At the mouth of a robot's camera head, something must hold the camera in its socket and press it onto a sponge gasket that pushes back with about 30 N. Centred on the lens, the printed snout is 48 mm in outside diameter with a 38.4 mm recess; the camera's 38 mm flange lies flush with the mouth, and a ring of lights reaches out to 27 mm diameter and 1 mm forward. Three 2.2 mm self-tapping screws, with 4.2 mm heads, go into the snout on a 43 mm circle. It gets splashed and knocked, must not shade the view or throw the lamps' light back, and we need five a year.

A flat ring covers all of this, turned and bored from 6061 bar, drilled, and anodised black so that it does not reflect the lights.

The outside matches the 48 mm snout. The bore is 30 mm, which clears the ring of lights by 1.5 mm and still overlaps the camera's flange by 4 mm all round, enough to press it evenly on the gasket. A 2 mm chamfer opens the bore to 34 mm at the front, so the lights shine out wide.

At 4 mm thick it stays flat between three screws that carry about 10 N each. The 2.4 mm holes lie on the 43 mm circle, where the snout's wall is solid, and the screw heads end 0.4 mm inside the rim.

CAD program (build123d, mm):

```python
"""Lens bezel."""

import math
from build123d import *

SNOUT_D = 48
BEZEL_T, BEZEL_BORE, BEZEL_PCD, BEZEL_CLEAR = 4, 30, 43, 2.4
STAND = (Align.CENTER, Align.CENTER, Align.MIN)


def ring_of(pcd, count, start=0):
    """Evenly spaced points on a bolt circle."""
    turns = [math.radians(start + 360 * k / count) for k in range(count)]
    return [(pcd / 2 * math.cos(a), pcd / 2 * math.sin(a)) for a in turns]


BEZEL_HOLES = ring_of(BEZEL_PCD, 3, 90)


def holes(points, d, plane=Plane.XY):
    """Circles of one size, to be cut through a piece."""
    with BuildSketch(plane) as circles:
        with Locations(*points):
            Circle(d / 2)
    return circles.sketch


def rims(part, radius, *heights):
    """The round edges of that radius about Z, at those heights."""
    rounds = part.edges().filter_by(GeomType.CIRCLE)
    return [e for e in rounds if abs(e.radius - radius) < 0.001 and any((e.arc_center - Vector(0, 0, z)).length < 0.001 for z in heights)]


with BuildPart() as bezel:
    Cylinder(SNOUT_D / 2, BEZEL_T, align=STAND)
    Hole(BEZEL_BORE / 2)
    chamfer(rims(bezel, BEZEL_BORE / 2, BEZEL_T), 2)
    extrude(holes(BEZEL_HOLES, BEZEL_CLEAR), amount=BEZEL_T, mode=Mode.SUBTRACT)

result = bezel.part
```
